Cover for the encoder batteries on the front of a robot's base. Technicians take it off every few years to change the pack.

Datum: the flat steel plate it sits on, and the centre of its screw pattern; mm.
- Threads behind the plate: four M4 at ±63 across and ±20 up and down.
- Pack and strap to be covered: from 10 left to 42 right, ±27 high, 17.5 off the plate.
- Circuit board: from 44 to 18 left, ±26 high, lower than the strap.
- A cable comes through the plate at 2 left, 22.5 up, in a bush whose flange is 12 across and stands 1 off the plate.
- The cover may stand out at most 30 from the plate, and must stay within 45 above and below the centre.
- No load beyond a knock by hand. Dry hall.
- Yearly need: 300.

The contents need a shallow box with room for screws at left and right. I fold it from one laser-cut blank of 1 mm stainless, which needs no paint that service would scratch.

The box is 94 × 61 and 24 deep. Inside that leaves 2 mm beside the board, 2.5 mm above and below the strap's ends, 1 mm above the cable's bush, and 5.5 mm over the strap.

The left and right sides turn outward into brims that reach 72 from the centre and carry the four 4.5 mm holes. The top and bottom sides are plain folds and end 0.5 mm short of the plate, so the cover rests on its brims and does not rock on a cut edge. The corners stay open by a bend's width, so no weld or corner forming is needed; an indoor cover against touch can have such gaps.

The part in OpenSCAD (millimetres):

```openscad
// Battery cover. z = 0 is its outer face, and the plate it sits on lies at z = -24.

$fn = 96;
eps = 0.01;

CLEAR_4 = 4.5;  // ISO 273 medium

BATTERY_BOX = [94, 61, 24];
BATTERY_FLANGE_Y = 72;
BATTERY_SHEET = 1;
BATTERY_SHORT = 0.5;
BATTERY_SCREWS = [for (i = [-1, 1], j = [-1, 1]) [i * 63, j * 20]];

function way(a, b) = (b - a) / norm(b - a);
function left(w) = [-w.y, w.x];

// One skin of a sheet with square bends: sign is 1 for the left of its middle, -1 for the right.
function side(middle, thickness, sign) =
    let (last = len(middle) - 1)
    [
        middle[0] + left(way(middle[0], middle[1])) * sign * thickness / 2,
        for (i = [1 : last - 1])
            let (
                before = way(middle[i - 1], middle[i]),
                after = way(middle[i], middle[i + 1]),
                centre = middle[i] + (after - before) * 1.5 * thickness,
                radius = thickness * (cross(before, after) * sign > 0 ? 1 : 2)
            )
            for (a = [0 : 360 / $fn : 90])
                centre + radius * (before * sin(a) - after * cos(a)),
        middle[last] + left(way(middle[last - 1], middle[last])) * sign * thickness / 2
    ];

// The section of a sheet whose middle runs through these points; its inside radius is one thickness.
module bent(middle, thickness) {
    right = side(middle, thickness, -1);
    polygon(concat(
        side(middle, thickness, 1),
        [for (i = [len(right) - 1 : -1 : 0]) right[i]]
    ));
}

// A U whose back lies under z = 0, or a hat with its brims at z = -depth.
module channel(width, depth, t, flange = 0) {
    u = (width - t) / 2;
    z = -depth + (flange > 0 ? t / 2 : 0);
    bent([
        if (flange > 0) [-flange, z],
        [-u, z], [-u, -t / 2], [u, -t / 2], [u, z],
        if (flange > 0) [flange, z]
    ], t);
}

// A face with four folded sides; the corners stay open by a bend's width.
module folded_box(size, t, flange = 0, short = 0) {
    width = size.x;
    height = size.y;
    depth = size.z;
    rotate([90, 0, 0])
        linear_extrude(height - 4 * t, center = true)
            channel(width, depth, t, flange);
    rotate([90, 0, 90])
        linear_extrude(width - 4 * t, center = true)
            channel(height, depth - short, t);
}

difference() {
    folded_box(BATTERY_BOX, BATTERY_SHEET, BATTERY_FLANGE_Y, BATTERY_SHORT);
    for (p = BATTERY_SCREWS)
        translate([p.x, p.y, -BATTERY_BOX.z - eps])
            cylinder(d = CLEAR_4, h = 2 + eps);
}
```
